- 30,000 a year.
- Upper half of a 200 mm ball round a 164 g quadcopter; 1.5 m falls, down to 0 °C. Air must pass.
- Datum: ball's centre, z up; mm. Top below z 90.
- Seam: level at z 13.8 around azimuths 72°k (±15.6°), level at z -14.8 around 36° + 72°k (±12.2°), slanting between.
- At each high stretch the lower half offers a tongue 14 x 1.2 x 1.8 at radius 96, and two hooks 9.2 apart: 3 wide, 2.05 tall, outer face at radius 92.9, barb to 93.5, catching 1.35 above the seam.
- At each low stretch a strut end lies between the halves: top z -13.6, 2.2 thick, 16 wide, out to radius 95.6, with a 3.6 x 5.0 radial slot at radius 92.2. A 1.6 thread-forming screw comes from below, tip z -12.35.
- Rotors sweep to radius 88.5, z -11 to -5.

The shell has to give in a hit, stay tough at 0 °C and let air through. I choose an impact copolymer of PP, moulded along z as a football lattice 2 mm thick, with a 95.8 mm ring opening at the pole.

This half reaches past the equator, where a round inside would trap the core. Below z 13 the inside is therefore a cone that opens at 0.6°.

Pads thicken the seam's level stretches. Each high pad has a groove for the tongue, with 0.1 mm of play on its inner and outer faces, so that the stiff tongue takes most of the side load off the sprung hooks. Two slots inboard of it end in ledges 0.8 mm deep. A slit 3.8 mm wide above each ledge lets the cavity form it, which spares a slide.

Each low pad has a recess for the strut and a 3.4 mm boss in the strut's slot. The boss is piloted at 1.3 mm for the screw, so one feature both centres the strut and takes the thread.

The part in FreeCAD (millimetres):

```python
"""Upper cage."""

import math

import FreeCAD as App
import Part
from FreeCAD import Vector

DRAFT = 1
SHUT_OFF = 3  # lean of the faces on which a mould's halves shut
BALL_R = 100
RIB_T = 2
RIM_Z = 86.2
RING_R = 47.9
RING_T = 1.5
BELT_Z = 13  # from here to the seam the inside is a cone, so that the core draws
BELT_DRAFT = 0.6
SECTORS = 5
SECTOR = 360 / SECTORS
KNEE_SKEW = 16  # the parting leaves a rib at this angle to the ball
SILL_RISE = 1.5  # draft of a window's level walls, over the ball's radius
UPPER_WINDOWS = {
    "pentagon": [(0, 70.9, 4), (21, 48.8, 6), (14, 16.7, 6)],
    "hexagon": [(12.3, 47.6, 8), (19.3, 15.8, 8), (11.5, -12.5, 6)],
    "crown": [(34.2, 78.8, 3), (34, 73, 4), (13.4, 51.4, 6)],
    "knees": [(20.5, 47.2), (19, 16.3)],  # widest points of pentagon and hexagon, where the mould parts
}
HIGH_SEAM_Z, LOW_SEAM_Z = 13.8, -14.8  # the halves meet along the middle of the zigzag ribs
HIGH_SEAM_AZ, LOW_SEAM_AZ = 15.6, 12.2
PAD_IN, PAD_OUT = 88.2, 97.7
PAD_CLEAR = 0.3  # a pad ends outside the rib above it, so that the cavity reaches it
PAD_W, PAD_FLARE, PAD_CORNER = 20.8, 8, 2.5
PAD_PROUD = 0.15
SLOT_W, SLOT_PITCH, SLOT_H, SLOT_END = 8, 9.2, 2.2, 93
LEDGE_L, LEDGE_H = 0.8, 1.2  # catch at the back of each slot
SLIT_L, SLIT_W = 1.1, 3.8  # lets the cavity form the catch
KEY_R, KEY_L, KEY_T, KEY_H, KEY_PLAY = 96, 14, 1.2, 1.8, 0.1  # tongue and groove at each high pad, which take a hit off the hooks
PAD_HOLE_R = 92.2
PAD_BOSS_D = 3.4
PILOT_D = 1.3
DECK_Z = -13.6  # top of the strut ends
HEAD_FLOAT = 0.8
HEAD_W, HEAD_END, HEAD_T, HEAD_PLAY = 16, 95.6, 2.2, 0.3  # the strut's T between the pads
UP = Vector(0, 0, 1)


def tan(degrees):
    return math.tan(math.radians(degrees))


def polar(radius, azimuth, z=0):
    return Vector(radius * math.cos(math.radians(azimuth)), radius * math.sin(math.radians(azimuth)), z)


def ball_radius(z, radius=BALL_R):
    return math.sqrt(radius**2 - z**2)


def on_ball(azimuth, z):
    return polar(ball_radius(z), azimuth, z)


def ball_slice(radius, bottom, top):
    """The part of a ball between two heights."""
    return Part.makeSphere(radius, Vector(), UP, math.degrees(math.asin(bottom / radius)), math.degrees(math.asin(top / radius)))


def around(shape, start=0):
    """Copies of a shape, one per sector."""
    return [shape.rotated(Vector(), UP, start + k * SECTOR) for k in range(SECTORS)]


def beyond_plane(origin, normal):
    """A body that fills the space on the normal's side of a plane."""
    return Part.makeCylinder(BALL_R, BALL_R, origin, normal)


def rounded(points, radii):
    """A closed polygon with round corners; a radius of 0 leaves a corner sharp."""
    corners = []
    for k, (point, radius) in enumerate(zip(points, radii)):
        back = (points[k - 1] - point).normalize()
        ahead = (points[(k + 1) % len(points)] - point).normalize()
        half = back.getAngle(ahead) / 2
        reach = radius / math.tan(half)
        middle = point + (back + ahead).normalize() * (radius / math.sin(half) - radius)
        corners.append((point + back * reach, middle, point + ahead * reach))
    edges = []
    for k, (start, middle, end) in enumerate(corners):
        if radii[k]:
            edges.append(Part.Arc(start, middle, end).toShape())
        edges.append(Part.LineSegment(end, corners[(k + 1) % len(corners)][0]).toShape())
    return Part.Wire(edges)


def window(corners, first_eye, side_eyes, last_eye):
    """A window with flat walls and round corners, centred on +x. Each wall's plane passes through two corners and its eye."""
    points = [on_ball(az, z) for az, z, _ in corners] + [on_ball(-az, z) for az, z, _ in corners[::-1] if az]
    radii = [r for *_, r in corners] + [r for az, _, r in corners[::-1] if az]
    eyes = [Vector(*eye) for eye in (first_eye, *side_eyes, last_eye, *side_eyes[::-1])]
    walls = [(points[k - 1] - eyes[k]).cross(point - eyes[k]) for k, point in enumerate(points)]
    rays = [wall.cross(following) for wall, following in zip(walls, walls[1:] + walls[:1])]
    axis = sum(points, Vector()).normalize()
    sections = []
    for depth in (min(p.dot(axis) for p in points) - RIB_T - 0.8, BALL_R + 0.5):
        outline = [p + ray * ((depth - p.dot(axis)) / ray.dot(axis)) for p, ray in zip(points, rays)]
        sections.append(rounded(outline, radii))
    return Part.makeLoft(sections, True, True)


def hexagon_window(corners):
    centre = (0, 0, 0)
    return window(corners, (0, 0, corners[0][1] - SILL_RISE), [centre, centre], (0, 0, corners[-1][1] + SILL_RISE))


def cage_inside(bottom):
    """The room inside a cage half, from the ring's underside down to bottom."""
    inner = BALL_R - RIB_T
    ceiling = RIM_Z - RING_T
    belt = ball_radius(BELT_Z, inner)
    height = BELT_Z - bottom
    cone = Part.makeCone(belt + height * tan(BELT_DRAFT), belt, height, Vector(0, 0, bottom))
    return ball_slice(inner, BELT_Z, ceiling).fuse(cone)


def beyond_seam(seam):
    """All that lies on the other half's side of the zigzag seam."""
    (top_az, top), (foot_az, foot) = seam
    flank = on_ball(top_az, top).cross(on_ball(SECTOR / 2 - foot_az, foot))
    sections = []
    for x in (0.6 * BALL_R, 1.6 * BALL_R):
        side = [(-(flank.x * x + flank.z * z) / flank.y, z) for z in (foot - 1, top)]
        outline = [Vector(x, y, z) for y, z in side] + [Vector(x, -y, z) for y, z in side[::-1]]
        sections.append(Part.makePolygon(outline + outline[:1]))
    tooth = Part.makeLoft(sections, True, True)
    return Part.makeCylinder(2 * BALL_R, BALL_R, Vector(0, 0, foot - BALL_R)).fuse(around(tooth))


def pad_inner(windows):
    """How far from the axis the pads of the pentagons and the hexagons begin."""
    return PAD_IN, max(PAD_IN, round(ball_radius(windows["hexagon"][0][1]) + PAD_CLEAR, 1))


def sill_plane(sill, lift):
    corner = on_ball(*sill[:2])
    return corner + Vector(0, 0, lift), Vector(SILL_RISE, 0, corner.x)


def pad(seam_z, sill, inner):
    """A pad on +x, from the seam up to the sill of its window."""
    height = sill[1] - seam_z + 1
    sections = []
    for rise in (0, height):
        grow = rise * tan(DRAFT)
        z = seam_z + rise
        near, far = inner - grow, BALL_R
        side = PAD_W / 2 + grow / math.cos(math.radians(PAD_FLARE))
        near_y, far_y = [side + (x - inner) * tan(PAD_FLARE) for x in (near, far)]
        outline = [Vector(near, -near_y, z), Vector(far, -far_y, z), Vector(far, far_y, z), Vector(near, near_y, z)]
        sections.append(rounded(outline, [PAD_CORNER + grow, 0, 0, PAD_CORNER + grow]))
    block = Part.makeLoft(sections, True, True)
    # the cone's seam edge is turned away from the pad
    outside = Part.makeCone(PAD_OUT, PAD_OUT + height * tan(DRAFT), height, Vector(0, 0, seam_z)).rotated(Vector(), UP, 180)
    return block.common(outside).cut(beyond_plane(*sill_plane(sill, PAD_PROUD)))


def knee_plane(knee):
    """The mould's parting across one side of a window on +x: the core lies inboard of it, the cavity outboard."""
    azimuth, z = knee
    return polar(ball_radius(z, BALL_R - RIB_T / 2), azimuth, z), polar(1, azimuth - KNEE_SKEW, tan(SHUT_OFF))


def knee_reliefs(knee):
    """Four slivers off the ribs at a window's widest points, so that nothing overhangs the core below or the cavity above."""
    origin, normal = knee_plane(knee)
    outward, sideways = polar(1, knee[0]), polar(1, knee[0] + 90)
    outboard = beyond_plane(origin, normal)
    reliefs = []
    for reach in (-22, 16):
        sections = []
        for rise in (0, reach):
            grow = abs(rise) * tan(DRAFT)
            x, low, high = 5 + grow, -9 - grow, grow
            outline = [
                origin + outward * a + sideways * b + UP * rise
                for a, b in ((-x, low), (x, low), (x, high), (-x, high))
            ]
            sections.append(Part.makePolygon(outline + outline[:1]))
        sliver = Part.makeLoft(sections, True, True)
        sliver = sliver.cut(outboard) if reach < 0 else sliver.common(outboard)
        reliefs += [sliver, sliver.mirror(Vector(), Vector(0, 1, 0))]
    return reliefs


def cage_shell(windows, seam):
    """Ribs, ring and plain pads of one half, pole up, a pentagon on +x."""
    pentagon, hexagon, crown = windows["pentagon"], windows["hexagon"], windows["crown"]
    centre, neck_eye = (0, 0, 0), (8, 0, 0)
    low = seam[1][1] - 2
    five = window(pentagon, centre, [centre, centre], (0, 0, pentagon[-1][1] + SILL_RISE))
    six = hexagon_window(hexagon)
    top = window(crown, (on_ball(*crown[0][:2]).x + 2, 0, 0), [neck_eye, centre], (0, 0, crown[-1][1] - SILL_RISE))
    shell = ball_slice(BALL_R, low, RIM_Z)
    shell = shell.cut(cage_inside(low - 1))
    shell = shell.cut(Part.makeCylinder(RING_R, BALL_R))
    shell = shell.cut(beyond_seam(seam))
    shell = shell.cut(around(five))
    shell = shell.cut(around(six, SECTOR / 2))
    shell = shell.cut(around(top, SECTOR / 2))
    for k, sill in enumerate((pentagon[-1], hexagon[-1])):
        for relief in knee_reliefs(windows["knees"][k]):
            shell = shell.cut(around(relief, k * SECTOR / 2))
        shell = shell.fuse(around(pad(seam[k][1], sill, pad_inner(windows)[k]), k * SECTOR / 2))
    return shell.removeSplitter()


UPPER_SEAM = ((HIGH_SEAM_AZ, HIGH_SEAM_Z), (LOW_SEAM_AZ, LOW_SEAM_Z))
SEAT_L, SEAT_W = HEAD_END + HEAD_FLOAT - PAD_IN + 1, HEAD_W + 2 * HEAD_PLAY


def key(z, way, play=0):
    """A high pad's tongue on +x, from the seam at z; with play, its groove."""
    x, y = KEY_T / 2 + play, KEY_L / 2 + 2 * play
    height = way * (KEY_H + 2 * play)
    outline = [Vector(KEY_R + a, b, z) for a, b in ((-x, -y), (x, -y), (x, y), (-x, y))]
    tongue = Part.Face(rounded(outline, [0.45] * 4)).extrude(Vector(0, 0, height))
    tip = [e for e in tongue.Edges if abs(e.CenterOfMass.z - z - height) < 1e-4]
    return tongue.makeChamfer(0.35, tip)


def make_upper_cage():
    # the catch's underside leads the hook in
    mouth, ledge, roof = HIGH_SEAM_Z, HIGH_SEAM_Z + LEDGE_H, HIGH_SEAM_Z + SLOT_H
    profile = [(PAD_IN - 1, mouth), (SLOT_END + 0.4, mouth), (SLOT_END, ledge - 0.5), (SLOT_END, roof), (PAD_IN - 1, roof)]
    outline = [Vector(x, -SLOT_W / 2, z) for x, z in profile]
    slot = Part.Face(Part.makePolygon(outline + outline[:1])).extrude(Vector(0, SLOT_W, 0))
    slit = Part.makeBox(SLIT_L, SLIT_W, 2 * SLOT_H, Vector(SLOT_END + LEDGE_L - SLIT_L, -SLIT_W / 2, ledge))
    slots = slot.fuse(slit)
    groove = key(HIGH_SEAM_Z, 1, KEY_PLAY)

    cage = cage_shell(UPPER_WINDOWS, UPPER_SEAM)
    cage = cage.cut(around(groove))
    for y in (-SLOT_PITCH / 2, SLOT_PITCH / 2):
        cage = cage.cut(around(slots.translated(Vector(0, y, 0))))

    # seats for the struts
    seat = Part.makeBox(SEAT_L, SEAT_W, HEAD_T, Vector(PAD_IN - 1, -SEAT_W / 2, DECK_Z - HEAD_T))
    cage = cage.cut(around(seat, SECTOR / 2))

    # screw bosses, which pin the struts
    boss_h = HEAD_T - 0.1
    boss = Part.makeCone(PAD_BOSS_D / 2, PAD_BOSS_D / 2 - boss_h * tan(3), boss_h, Vector(PAD_HOLE_R, 0, DECK_Z), Vector(0, 0, -1))
    cage = cage.fuse(around(boss, SECTOR / 2))
    pilot = Part.makeCylinder(PILOT_D / 2, 3 * HEAD_T, Vector(PAD_HOLE_R, 0, DECK_Z - 1.5 * HEAD_T))
    cage = cage.cut(around(pilot, SECTOR / 2))
    return cage.removeSplitter()


result = make_upper_cage()
Part.show(result)
```
